Please design the beam inside the console's forearm cushion. It spans two upright side plates whose inner faces are 890 mm apart. Each plate offers two 9 mm bolt holes, level and 42 mm apart, and a 10.5 mm cable hole midway between them, 4 mm higher. Take the bolts' line as zero.

The surgeon leans on the cushion with 500 N, at worst in mid-span. The cushion is 96 wide and reaches from 14.5 below zero to 28.5 above; leave it at least 15 mm of foam on top.

A touchscreen's seat rests on the beam's top at mid-span, with four M4 screws at ±50 along and ±21 across. Its cable comes from one end. Near the other end two push buttons, 16 mm in diameter, hang down on the centreline to 2 mm above zero.

60 a year, in a clean room.

The beam has the same section from end to end, so it is an extruded 6063-T6 profile, cut to 890 mm, drilled and anodised.

The section is 64 × 22 mm, with a channel 22 mm wide and 16 mm deep in its top. The channel carries the cables, and takes the 16 mm buttons, which reach 9 mm below the beam's top. The cable holes in the side plates open into it. That leaves 17.5 mm of foam above.

Beside the channel stand two solid legs, 21 mm wide. They hold the M8 end threads, 26 mm deep, with at least 6 mm of metal at each side, and the M4 threads for the screen, 12 mm deep.

With free ends, 500 N at mid-span gives 111 N m. The highest stress is about 31 MPa, at the screen's threads. The beam would sag by 2.4 mm; the bolted ends make it less.

The model, in OpenSCAD:

```openscad
// Armrest bar.

$fn = 96;

SIDES = [-1, 1];  // left, right
ARM_X = 445;
BAR = [64, 22];
BAR_BOLTS = [-21, 21];
BOLT_D = 8;
BOLT_DEPTH = 26;
SCREEN_SCREWS = [for (x = [-50, 50], y = [-21, 21]) [x, y]];
SCREW_D = 4;
SCREW_DEPTH = 12;
eps = 0.01;

module pane(u0, u1, v0, v1, radius) {
    offset(r = radius)
        offset(delta = -radius)
            translate([u0, v0])
                square([u1 - u0, v1 - v0]);
}

module bar_section() {
    difference() {
        pane(-BAR[0] / 2, BAR[0] / 2, -BAR[1] / 2, BAR[1] / 2, 2);
        pane(-11, 11, -5, 20, 3);
    }
}

difference() {
    rotate([90, 0, 90])
        linear_extrude(height = 2 * ARM_X, center = true)
            bar_section();

    for (side = SIDES, y = BAR_BOLTS)
        translate([side * (ARM_X - BOLT_DEPTH), y, 0])
            rotate([0, side * 90, 0])
                cylinder(h = BOLT_DEPTH + eps, d = BOLT_D);

    for (p = SCREEN_SCREWS)
        translate([p[0], p[1], BAR[1] / 2 - SCREW_DEPTH])
            cylinder(h = SCREW_DEPTH + eps, d = SCREW_D);
}
```
